- Keeps two roller cages from creeping out of the front end of a fixed guide.
- Guide end face: 24.96 mm wide, with M2.5 threads 7 mm either side of the centreline, at the height of the roller lines.
- The roller lines are 13.1 mm either side of the centreline. On each, the cage's rib reaches inward to 11.7 mm from the centreline.
- Moving parts pass on both sides, 13.2 mm from the centreline.
- A moving plate closes to 4.5 mm in front of the guide's face. Its pocket reaches 5.2 mm below and 4.1 mm above the roller lines. The screw heads, 1.4 mm high, must fit there too.
- Load: only the light push of a creeping cage.
- 2,000 a year, indoors.

A flat plate is enough, because a creeping cage pushes lightly. The width is the one size that needs care: it must overlap the cages yet miss the parts that pass. At 25.4 mm the plate covers 1.0 mm of each cage rib and leaves 0.5 mm to the passing parts.

It is 6.4 mm high, so it stays inside the moving plate's pocket. With 0.91 mm sheet and 1.4 mm screw heads, 2.2 mm of the 4.5 mm in front remains free.

I laser cut it from 304 stainless and tumble it. It needs no coating, and 2,000 a year of one simple outline does not call for a die. The two 2.7 mm holes clear the M2.5 screws, and the corners are rounded 0.8 mm.

CAD program (OpenSCAD, mm):

```openscad
// Guide stopper.

$fn = 96;

CLEAR_2_5 = 2.7;
KEEPER_T = 0.91;
KEEPER_R = 0.8;
// shuts the front end of both raceways; its screws
GUIDE_STOP_W = 25.4;
GUIDE_STOP_H = 6.4;
GUIDE_STOP_Y = 7;
SIDES = [-1, 1];  // near, far
eps = 0.01;

module outline() {
    offset(r = KEEPER_R)
        square([GUIDE_STOP_H - 2 * KEEPER_R, GUIDE_STOP_W - 2 * KEEPER_R], center = true);
}

difference() {
    linear_extrude(KEEPER_T)
        outline();
    for (s = SIDES)
        translate([0, s * GUIDE_STOP_Y, -eps])
            cylinder(d = CLEAR_2_5, h = KEEPER_T + 2 * eps);
}
```
